- The pressure tube of a single-acting lift cylinder: stroke 115 mm, relief pressure 160 bar, so 25.4 kN of thrust.
- Datum: top of the ledge it stands on, on the cylinder's axis.
- Ledge: 20 mm thick, with a 24 mm wide 90° countersink. The tube must be able to rock in it. Two 10 mm holes, 24 mm either side, take 8 mm shoulder screws (M6) that keep it from lifting out.
- Piston: for a 45 mm bore with a U-seal, 26 long, under it a 28 mm nose 16 long. Rod 35 mm.
- A screwed gland closes the top, with an M52 x 1.5 thread.
- Hose fitting: M12 x 1.5, entering from the front 27 mm up.
- Room: a moving plate with a 74 mm wide window passes round it. Another comes down to 205 mm, and the gland's head needs 10 mm.
- 400 a year.

The tube must hold 160 bar, rock on its foot and never let the seal cross the oil port. I turn it from solid S355 bar, so floor, foot and wall are one piece with no weld under pressure.

- Outside it is 65 mm, which leaves 4.5 mm each side in the moving window. The 10 mm wall sees about 45 MPa at the bore.
- The foot is a ball end of 14 mm radius. The shoulder above stays 4.5 mm off the ledge, so it can tilt.
- Under the ground bore lies a 34 mm sump, from 20 to 35 mm up. The port opens into it, and the piston's nose rests on its floor, so the seal stays above the port.
- The fitting seals on a 22 mm spot face.
- The top is at 192 mm, 3 mm short of the limit with the gland's head on. A 3 mm vent below the thread lets the rod side breathe.

The model, in build123d:

```python
"""Barrel."""

import math
from build123d import *

Y = Vector(0, 1, 0)
Z = Vector(0, 0, 1)
sin, cos, tan = (lambda angle, f=f: f(math.radians(angle)) for f in (math.sin, math.cos, math.tan))
SIDES = (1, -1)
SUB = Mode.SUBTRACT


def both(points):
    """Points on the right, then their twins on the left."""
    return [(side * p[0], *p[1:]) for side in SIDES for p in points]


PITCH = {3: 0.5, 4: 0.7, 5: 0.8, 6: 1, 8: 1.25, 10: 1.5, 12: 1.75}
LEAD_IN = 0.5
THICK = 20
LEDGE_Z = 250
LEDGE_TOP = LEDGE_Z + THICK
BARREL_D = 65
BARREL_BORE = 45
GLAND_THREAD = 52
BARREL_FLOOR = 20
BARREL_TOP = 192
PISTON_NOSE = 16
PORT, PORT_FACE, SUMP_D = 12, BARREL_D / 2 - 2, 34  # ISO 9974, M12 x 1.5
PORT_Z = LEDGE_TOP + BARREL_FLOOR + 7
BARREL_SCREWS = both([(24, 0)])
BALL_R, BALL_SEAT, BALL_TIP = 14, 24, 4.5  # the foot rocks in the ledge's countersink, so that the cylinder only pushes
BARREL_BASE = 4.5


def rounded_path(points):
    """An open line through points; a third number rounds that corner."""
    with BuildLine() as line:
        start = Vector(points[0][:2])
        for before, here, after in zip(points, points[1:], points[2:]):
            corner, radius = Vector(here[:2]), here[2] if len(here) > 2 else 0
            a, b = (Vector(before[:2]) - corner).normalized(), (Vector(after[:2]) - corner).normalized()
            back = radius / tan(a.get_angle(b) / 2)
            if (corner + a * back - start).length > 1e-6:
                Line(start, corner + a * back)
            if radius:
                TangentArc(corner + a * back, corner + b * back, tangent=-a)
            start = corner + b * back
        Line(start, points[-1][:2])
    return line.wire()


def outline(points, mode=Mode.ADD):
    """A closed shape through points, in the sketch that is open."""
    middle = tuple((a + b) / 2 for a, b in zip(points[0][:2], points[-1][:2]))
    add(Face(rounded_path([middle, *points, middle])).clean(), mode=mode)


def chamfered(profile):
    """A turned profile of (diameter, z, chamfer) as (radius, z) points; a negative chamfer is a radius, and stays as the third number."""
    flat, out = [Vector(p[0] / 2, p[1]) for p in profile], []
    for k, (p, here) in enumerate(zip(profile, flat)):
        size = p[2] if len(p) > 2 else 0
        if size > 0:
            out += [tuple(here + (flat[n % len(flat)] - here).normalized() * size)[:2] for n in (k - 1, k + 1)]
        else:
            out.append((here.X, here.Y, -size))
    return out


def half_section(profile):
    with BuildSketch(Plane.XZ) as section:
        outline(chamfered(profile))
    return section.sketch


def turned(profile):
    with BuildPart() as p:
        revolve(half_section(profile), Axis.Z)
    return p.part


def ball_end(face, way, gap):
    """A turned ball end, from its flat tip to its shoulder, for a countersink in the plate that lies from face along way."""
    reach = BALL_R / cos(15) * sin(45)
    corner = BALL_SEAT / 2 - BALL_R / sin(45) + reach
    return [(2 * (reach - (BALL_TIP - corner) / tan(30)), face + way * BALL_TIP), (2 * reach, face + way * corner, -BALL_R), (2 * (reach + (corner + gap) * tan(30)), face - way * gap)]


def spots(points, way, level):
    """Places on a face that looks along way: points are (x, y), (x, z) or (y, z), level is the third coordinate."""
    return [Plane((level, u, v) if way.X else (u, level, v) if way.Y else (u, v, level), z_dir=way).location for u, v in points]


def drill(places, diameter, depth, sink=0):
    """Holes into a face, countersunk to the diameter sink."""
    mouth = [(sink, 0), (diameter, (diameter - sink) / 2)] if sink else [(diameter, 0)]
    with Locations(*places):
        add(turned([(0, 0.5), (mouth[0][0], 0.5), *mouth, (diameter, -depth), (0, -depth)]), mode=SUB)


def blind(places, diameter, depth, pilot, extra, sink=0):
    """Blind holes, finished to depth, with the pilot drill run on by extra."""
    mouth = [(sink, 0), (diameter, (diameter - sink) / 2)] if sink else [(diameter, 0)]
    with Locations(*places):
        add(turned([(0, 0.5), (mouth[0][0], 0.5), *mouth, (diameter, -depth), (pilot, -depth), (pilot, -depth - extra), (0, -depth - extra - 0.3 * pilot)]), mode=SUB)


def tap(places, size, depth):
    blind(places, size, depth, round(size - PITCH[size], 1), 3 * PITCH[size])


BARREL = [(0, -BALL_TIP), *ball_end(0, -1, BARREL_BASE), (BARREL_D, BARREL_BASE, 1), (BARREL_D, BARREL_TOP, 1),
          (GLAND_THREAD, BARREL_TOP, LEAD_IN), (GLAND_THREAD, BARREL_TOP - 12), (GLAND_THREAD + 0.6, BARREL_TOP - 12),
          (GLAND_THREAD + 0.6, BARREL_TOP - 16), (BARREL_BORE, BARREL_TOP - 16, 1.5), (BARREL_BORE, BARREL_FLOOR + PISTON_NOSE - 1), (SUMP_D, BARREL_FLOOR + PISTON_NOSE - 1),
          (SUMP_D, BARREL_FLOOR), (0, BARREL_FLOOR)]

with BuildPart() as p:
    revolve(half_section(BARREL), Axis.Z)
    tap(spots(BARREL_SCREWS, -Z, BARREL_BASE), 6, 11)
    drill(spots([(0, PORT_Z - LEDGE_TOP)], -Y, -BARREL_D / 2), 22, BARREL_D / 2 - PORT_FACE)  # face for the fitting's seal
    drill(spots([(0, PORT_Z - LEDGE_TOP)], -Y, -PORT_FACE), PORT, 17)
    drill(spots([(0, BARREL_TOP - 14)], -Y, -BARREL_D / 2), 3, 8)  # vent of the rod side

result = p.part
```
